Emergency drop weights hang under a submersible's frame on a pin that a hydraulic cylinder withdraws. Design the plate that carries the pin. Each weight has one plate in front and one behind; 8 a year.

Everything is measured from the pin's axis:
- Pin: 19.8 mm, drawn out lengthwise.
- Frame tube: flat underside 55 mm above, 80 mm wide along the pin. The plates hang from it, outer faces 46 mm apart.
- Weight's lug: 20 mm thick, between the plates, needing 1 mm free on each side.
- Cylinder: a 64 mm square case against the front plate. Four M6 screws, 24 mm each way from the axis, reach 10 mm beyond the case.

A weight pulls 1.36 kN, or 2.7 kN when the boat is hoisted. The pin must draw freely after months in sea water.

Outer faces 46 mm apart and 22 mm for the lug leave exactly 12 mm for each plate. That suits the cylinder's screws, whose 10 mm of thread stays inside the plate.

Strength isn't the question. Half of 2.7 kN on the section beside the hole is 1,350 / (66 x 12) = 1.7 MPa.

The plate is S355, laser-cut, 90 mm wide and 93 mm high. It reaches 38 mm below the pin and 45 mm to each side, so the 64 mm case bears on it all round.

Alignment is one thing that decides whether the pin draws. The 20 mm bore is therefore reamed through the bushes of both plates together after welding, which gives a 19.8 mm pin 0.2 mm of play on its diameter.

Rust is the other. Bare steel loses some 0.1 mm a year in sea water and its rust takes about three times the room, so in a plain 20 mm steel hole it would grow 0.2 mm a year into a gap of 0.1 mm all round: the pin could be stuck within half a year. Each plate therefore has a 24 mm hole, reamed to H7, for a bronze bush, 18 x 24 x 12 mm and flush with both faces. It is pressed in after welding, with retaining compound to keep the sea from the steel behind it. The bushes, not the steel, are then bored and reamed together to 20 mm, since a bush bought with a 20 mm bore would leave the reamer nothing to true.

Front and rear plates are alike. Only the front one uses its four tapped holes, but one drawing can't be fitted in the wrong place.

The model, in FreeCAD:

```python
"""Latch plate. One of each weight's two under the frame tube; the release pin runs through both."""

import FreeCAD as App
import Part
from FreeCAD import Vector

SIDES = (-1, 1)  # starboard, port
TUBE = 80
RAIL_Z = 620
WEIGHT_PIN_Z = 525
LATCH_T = 12
LATCH_BUSH_D = 24  # a bronze bush, pressed in after welding and reamed to 20 mm for the pin


def corners(a, b):
    return [(i * a, j * b) for i in SIDES for j in SIDES]


part = Part.makeBox(90, RAIL_Z - TUBE / 2 - WEIGHT_PIN_Z + 38, LATCH_T, Vector(-45, -38, 0))
part = part.cut(Part.makeCylinder(LATCH_BUSH_D / 2, LATCH_T))
for x, y in corners(24, 24):
    part = part.cut(Part.makeCylinder(6 / 2, LATCH_T, Vector(x, y, 0)))

result = part
Part.show(result)
```
